This is the first segment of a robot hand's little finger, pinned at its near end to the hand and at its far end, 26 mm on, to the next segment, with 80° of curl at both pins, which are 3 mm thick and 14 mm long. The hand offers an 8 mm wide tongue, bored 3.1 mm, rounded 3.6 mm about the pin and with a stop heel 5 mm ahead on the back of the finger, and leaves a radius of 8.4 mm free; the next segment brings a fork with an 8.6 mm slot, 5.1 mm deep ahead of its pin, which it grips, and a back rounded to 7.6 mm. Two 0.7 mm cords pass right through, 4.8 mm to either side of both pins, and pull with up to 83 N; two segments are needed a year, no wider than 18 mm.

Each pin should be tight in one member and free in the other. The near end is a fork reamed to 2.92 mm, which holds its pin. The far end is a tongue reamed to 3.1 mm, which turns on the next one.

The fork's slot is 8.6 mm wide, and its floor meets the hand's heel when the finger is straight. The far tongue is 8 mm wide and has a heel of its own, 5 mm ahead of the pin, for the next segment. Round that pin the body is cut back to a radius of 8 mm, which clears the next fork by 0.4 mm through its swing.

The body is at most 15.5 mm wide and 16 mm thick. Two 2 mm ducts run its whole length, easy in sintered PA12 and awkward to drill through a curved piece. The fork's cheeks are about 3.4 mm thick, but the 14 mm pin reaches only (14 - 8.6) / 2 = 2.7 mm into each, so they see 83 / (2 × 3 × 2.7) = 5.1 MPa from it.

The model, in FreeCAD:

```python
"""Little root."""

import math
import FreeCAD as App
import Part
from FreeCAD import Vector

PLAY = 0.4
PIN_PLAY = 0.1
STIFF = 0.08  # a plain pin is this tight in reamed nylon
TAPER = 0.8
CURL_MOST = 84
TONGUE_W, TONGUE_R, FINGER_PIN, CORD_Y, CORD_HOLE = 8, 3.6, 3, 4.8, 2
KNUCKLE_HEEL = (5, 6)  # from a knuckle's pin: ahead along x, and toward the finger's back, which is -y
X, Y, Z = Vector(1, 0, 0), Vector(0, 1, 0), Vector(0, 0, 1)


def sin(degrees):
    return math.sin(math.radians(degrees))


def cos(degrees):
    return math.cos(math.radians(degrees))


def block(x0, x1, y0, y1, z0, z1):
    """A box between two corners."""
    return Part.makeBox(x1 - x0, y1 - y0, z1 - z0, Vector(x0, y0, z0))


def boss(start, axis, d, length):
    """A cylinder from a point along an axis."""
    return Part.makeCylinder(d / 2, length, Vector(*start), axis)


def prism(points, low, high):
    """A polygon extruded between two heights."""
    corners = [Vector(x, y, low) for x, y in points]
    outline = Part.makePolygon(corners + corners[:1])
    return Part.Face(outline).extrude(Z * (high - low))


def knuckle(thick, wide, hole=FINGER_PIN + PIN_PLAY):
    """The way of the next segment's fork, and the tongue that it turns on, with the pin at the origin."""
    r = thick / 2 + PLAY
    back = (-r * sin(CURL_MOST), r * cos(CURL_MOST))
    way = [
        boss((0, 0, -wide / 2 - PLAY), Z, 2 * r, wide + 2 * PLAY),
        prism([(-4, -16), (16, -16), (16, 18),
               (back[0] + 17 * cos(CURL_MOST), back[1] + 17 * sin(CURL_MOST)),
               (back[0] - 0.1, back[1] - 0.3), (-4, 0)],
              -wide / 2 - PLAY, wide / 2 + PLAY),
    ]
    ahead, behind = KNUCKLE_HEEL
    tongue = prism([(-3, 0), (-3, -3), (0, -behind), (ahead, -behind), (ahead, 0)],
                   -TONGUE_W / 2, TONGUE_W / 2)  # this heel stops the digit when it is straight
    tongue = tongue.cut(block(-ahead, ahead, -behind, 0, -CORD_HOLE / 2, CORD_HOLE / 2))  # the opening cord runs through it
    bar = block(-r - TONGUE_R, 0, -TONGUE_R, TONGUE_R, -TONGUE_W / 2, TONGUE_W / 2)
    bar = bar.fuse(boss((0, 0, -TONGUE_W / 2), Z, 2 * TONGUE_R, TONGUE_W)).removeSplitter()
    tongue = tongue.fuse(bar)
    tongue = tongue.cut(boss((0, 0, -TONGUE_W / 2), Z, hole, TONGUE_W))
    return way, tongue


def section(x, thick, wide):
    """A rounded rectangle across x, thick along y and wide along z."""
    a, b, r = thick / 2, wide / 2, 0.4 * min(thick, wide)
    c, d, m = a - r, b - r, r * math.sqrt(0.5)

    def p(y, z):
        return Vector(x, y, z)

    return Part.Wire([
        Part.LineSegment(p(-c, -b), p(c, -b)).toShape(),
        Part.Arc(p(c, -b), p(c + m, -d - m), p(a, -d)).toShape(),
        Part.LineSegment(p(a, -d), p(a, d)).toShape(),
        Part.Arc(p(a, d), p(c + m, d + m), p(c, b)).toShape(),
        Part.LineSegment(p(c, b), p(-c, b)).toShape(),
        Part.Arc(p(-c, b), p(-c - m, d + m), p(-a, d)).toShape(),
        Part.LineSegment(p(-a, d), p(-a, -d)).toShape(),
        Part.Arc(p(-a, -d), p(-c - m, -d - m), p(-c, -b)).toShape(),
    ])


def finger_loft(stations):
    """Rounded sections (x, thickness, width) joined along x."""
    return Part.makeLoft([section(*station) for station in stations], True, False)


wide, thick, long = 15.5, 16, 26  # width, thickness, length

part = finger_loft([(-thick / 2 - 1, thick - 0.6, wide - 0.6), (long / 3, thick, wide), (long, thick - 1.6, wide - 1.2)])
end = block(-thick, 0, -thick, thick, -wide, wide)
part = part.cut(end.cut(boss((0, 0, -wide), Z, thick, 2 * wide)))
part = part.cut(block(-thick, TONGUE_R + 1.5, -thick, thick, -TONGUE_W / 2 - 0.3, TONGUE_W / 2 + 0.3))

way, tongue = knuckle(thick - TAPER, wide)
for tool in way:
    part = part.cut(tool.translated(X * long))
for y in (-CORD_Y, CORD_Y):
    part = part.cut(boss((0, y, 0), X, CORD_HOLE, long))
part = part.fuse(tongue.translated(X * long)).removeSplitter()
part = part.cut(boss((0, 0, -wide), Z, FINGER_PIN - STIFF, 2 * wide))

result = part
Part.show(result)
```
